An equipment rack is fixed to one end cap of a sealed tube and needs support at its free end. The part must also guide the rack while the tube slides over it for up to half a metre, without scoring the anodised bore, where O-rings seat near the ends.

The bore is 202 mm, and 203 mm at the mouths. The rack ends in flat 4 mm flanges, all in one plane, with four M4 threads. From the tube's axis, two are 42 mm down and 30 mm to each side, and two are 44 mm up and 20 mm to each side. From that plane to the far cap there are 17 mm, screw heads included.

The rack's end weighs 30 N on it. Any water on the tube's floor must be able to run past to a leak probe. Dry air otherwise; four a year.

The part slides on a surface that must stay smooth, so it is plastic: acetal slides well on anodised aluminium and is softer. A flat disc, laser cut from 8 mm sheet and drilled, carries 30 N easily.

Its diameter is 199 mm. That leaves 1.5 mm all round in the bore, so it goes in freely, and the rack's end drops no further than that.

With 8 mm of thickness, M4 × 12 screws fill the 4 mm flanges, and their heads end 12 mm from the flange plane, inside the 17 mm allowed. Four 4.5 mm holes match the threads.

A notch of 8 mm radius in the lowest point of the rim lets water run along the floor. The middle has a 130 × 44 mm slot, well clear of the screws.

The model, in CadQuery:

```python
"""Guide disc. It rides in the tube and carries the rack's far end.

The model lies flat: Z is the tube's axis and Y points up, so the heights TRAY_Z and DECK_Z are laid off along Y.
"""

import cadquery as cq

TRAY_Z = -62
TRAY_BOLT_Y = 30
DECK_Z = 24
DECK_BOLT_Y = 20
RACK_BOLT_UP = 20
GUIDE_D = 199
GUIDE_T = 8
CLEAR = {3: 3.4, 4: 4.5, 5: 5.5, 6: 6.6, 8: 9}

TRAY_BOLTS = [(y, TRAY_Z + RACK_BOLT_UP) for y in (-TRAY_BOLT_Y, TRAY_BOLT_Y)]
DECK_BOLTS = [(y, DECK_Z + RACK_BOLT_UP) for y in (-DECK_BOLT_Y, DECK_BOLT_Y)]
GUIDE_HOLES = TRAY_BOLTS + DECK_BOLTS

disc = (
    cq.Workplane("XY")
    .circle(GUIDE_D / 2)
    .slot2D(130, 44)
    .extrude(GUIDE_T)
    .moveTo(0, -GUIDE_D / 2)
    .circle(8)  # lets a leak run along to the probe
    .cutThruAll()
    .pushPoints(GUIDE_HOLES)
    .circle(CLEAR[4] / 2)
    .cutThruAll()
)

result = disc
```
